Between the axles of a small pipe crawler, idler gears pass the drive along. Each needs a fixed pin, which also locates the gear case's removable cover. Heights are from the case floor.
- Floor: 6 mm of stainless steel with a 6.00 mm through hole. Nothing may stand out behind it, where a motor goes in and out.
- The gear turns on a 6 × 13 × 5 mm ball bearing, which sits from 1.5 to 6.5 mm. Its inner ring is 8.2 mm across.
- A 0.8 mm shim lies on the bearing.
- Cover: inside face at 7.5 mm, with a 6.02 mm seat 3 mm deep for each of its two pins: one a round hole, the other a slot that points at it.
- Gear and cover must come off by hand; the pin stays.
- Load: up to 500 N across the pin, at the bearing's middle.
- Quantity: 800 a year.

The pin has to be tight at one end and free at the other, so it gets two diameters with a collar between them.

The lower end is 6.026 mm, a press fit in the 6.00 mm hole. It is 5.5 mm long and stops 0.5 mm short of the wall's far side. The collar is 8 mm across and 1.5 mm high. It stops the pin on the floor, sets the bearing's height and touches only the inner ring.

Above it the pin is 5.99 mm, so bearing and cover slide. It ends at 10 mm: 2.5 mm into the cover's seat, with 0.5 mm left below the seat's bottom. Both ends have 0.4 mm chamfers to lead them in.

Even without help from the cover, 500 N at 4 mm gives 2 N m and 94 MPa at the floor. Stainless 303 carries that and turns cleanly from bar. The pin is parted off, and its pressed end finished in a collet.

CAD program (build123d, mm):

```python
"""Idler pin. Z = 0 is the crawler's mid-plane, so the case floor lies at Z = 25."""

from functools import cache
from build123d import *

BAY_W = 38
CASE_FLOOR = 25
CASE_FACE = 32.5
SPUR_TO = CASE_FACE - 1
AXLE_BEARING, WHEEL_BEARING, IDLER_BEARING = (12, 24, 6), (17, 30, 7), (6, 13, 5)  # 6901, 6903 and 686
TIGHT_ON_SHAFT = (AXLE_BEARING, WHEEL_BEARING)  # the idler's bearing slides on its pin, and is tight in its gear


def journal_d(bearing):
    """k5 for an inner ring that is pressed on, g6 for one that slides."""
    return round(bearing[0] + (0.006 if bearing in TIGHT_ON_SHAFT else -0.01), 3)


def half_section(*corners):
    """A turned piece's half section in XZ: corners (r, z), or (r, z, chamfer)."""
    points = []
    for before, corner, after in zip(corners[-1:] + corners, corners, corners[1:] + corners[:1]):
        here = Vector(corner[0], 0, corner[1])
        points += [here + (Vector(n[0], 0, n[1]) - here).normalized() * corner[2] for n in (before, after)] if corner[2:] else [here]
    return Face(Wire.make_polygon(points))


@cache
def make_idler_pin():
    r, seat, start, end = journal_d(IDLER_BEARING) / 2, SPUR_TO - IDLER_BEARING[2], BAY_W / 2 + 0.5, CASE_FACE + 2.5
    pressed = IDLER_BEARING[0] / 2 + 0.013
    with BuildPart() as pin:
        revolve(half_section((0, start), (pressed, start, 0.4), (pressed, CASE_FLOOR), (4, CASE_FLOOR), (4, seat), (r, seat), (r, end, 0.4), (0, end)), Axis.Z)
    return pin.part


result = make_idler_pin()
```
